Starboard propeller for an electric survey boat, four a year. It turns clockwise seen from astern when driving ahead, and also runs astern.

The motor gives 8.2 N m at 1,200 rpm and 16 N m for short peaks. Design for 365 N of thrust.

Take the washer face that the hub's front bears on as datum. The shaft is 12 mm in diameter for 48.5 mm aft of it, then M10. A 5 mm cross pin, 35 mm long, sits 3.5 mm aft of the datum and drives the hub. A locknut with a disc spring and a 20 mm washer clamps it from behind. The housing just ahead ends at 56 mm diameter. The hull's bottom is 166 mm above the shaft axis. Expect salt water, weed and the odd floating stick.

Four a year won't pay for a mould or a casting pattern, and twisted blades are slow to mill, so it is sintered from PA12 powder, which also doesn't corrode.

Three blades sweep a circle of about 283 mm, which leaves 24 mm to the hull. The pitch is 200 mm, an advance of 4 m/s at 1,200 rpm without slip. Each blade is about 12.5 mm thick at the hub. A third of the thrust acting 70 mm out from there gives 122 × 70 / 700 mm³ = 12 MPa, and about 24 MPa at peak torque, where thrust rises in step to 365 × 16 / 8.2 = 712 N. That is about half of what sintered PA12 breaks at, which it can take for short spells. One per cent of the chord is cut off the trailing edge, so it doesn't run out to a feather.

The hub starts at 56 mm to continue the housing's line and narrows to 40 mm. At 50.5 mm it is 2 mm longer than the shaft's seat, so the nut clamps the hub and not the shoulder. A 6.3 mm deep slot in the front face takes the whole pin.

The model, in build123d:

```python
"""Right propeller. Drawn from the hub's forward face."""

import math
from build123d import *

DECK = 900
PROP_SEAT = 12
SHOULDER_Z = -57
PIN, PIN_Z = (5, 35), -63  # bends first if a blade strikes
PROP_Z, PROP_HUB, PROP_PITCH, PROP_BLADES = SHOULDER_Z - 2.5, (56, 40, 50.5), 200, 3
BLADE = [(16, 38, 14, 0), (45, 60, 11, 0), (80, 82, 7.5, 4), (110, 74, 5, 11), (130, 46, 3.5, 19), (138, 16, 2.4, 24)]  # radius, chord, thickness, skew
TRAILING_CUT = 0.01  # share of the chord that comes off for a blunt trailing edge
DOWN = (Align.CENTER, Align.CENTER, Align.MAX)


def sin(degrees):
    return math.sin(math.radians(degrees))


def cos(degrees):
    return math.cos(math.radians(degrees))


def outline(corners, plane=Plane.XY):
    """A sketch through corners (u, v), or (u, v, radius) where one is rounded."""
    with BuildSketch() as sketch:
        with BuildLine():
            Polyline(*[corner[:2] for corner in corners], close=True)
        make_face()
        for u, v, radius in [corner for corner in corners if len(corner) > 2]:
            fillet(sketch.vertices().sort_by_distance((u, v, 0))[0], radius)
    face = sketch.face()
    return plane * (face if face.normal_at().Z > 0 else -face)


def half_section(*corners):
    """The (radius, z) section of a round piece."""
    return outline(corners, Plane.XZ)


def drill(places, diameter):
    """Through holes along z in the piece that is being built."""
    with Locations(*places):
        Cylinder(diameter / 2, 4 * DECK, mode=Mode.SUBTRACT)


fore, aft, length = PROP_HUB
with BuildPart() as blade:
    for radius, chord, thickness, skew in BLADE:
        pitch = math.degrees(math.atan2(PROP_PITCH, 2 * math.pi * radius))
        with BuildSketch(Plane((radius, -skew * cos(pitch), -length / 2 - skew * sin(pitch)), x_dir=(0, cos(pitch), sin(pitch)), z_dir=(1, 0, 0))):
            Ellipse(chord / 2, thickness / 2)
            split(bisect_by=Plane.YZ.offset((TRAILING_CUT - 0.5) * chord))
    loft()
with BuildPart() as propeller:
    revolve(half_section((0, 0), (fore / 2, 0), (fore / 2, -0.7 * length, 30), (aft / 2, -length), (0, -length)), Axis.Z)
    with PolarLocations(0, PROP_BLADES, start_angle=7):
        add(blade.part)
    drill([(0, 0)], PROP_SEAT + 0.3)
    Box(PIN[0] + 0.3, PIN[1] + 1, PROP_Z - PIN_Z + PIN[0] / 2 + 0.3, align=DOWN, mode=Mode.SUBTRACT)  # for the drive pin

result = propeller.part
```
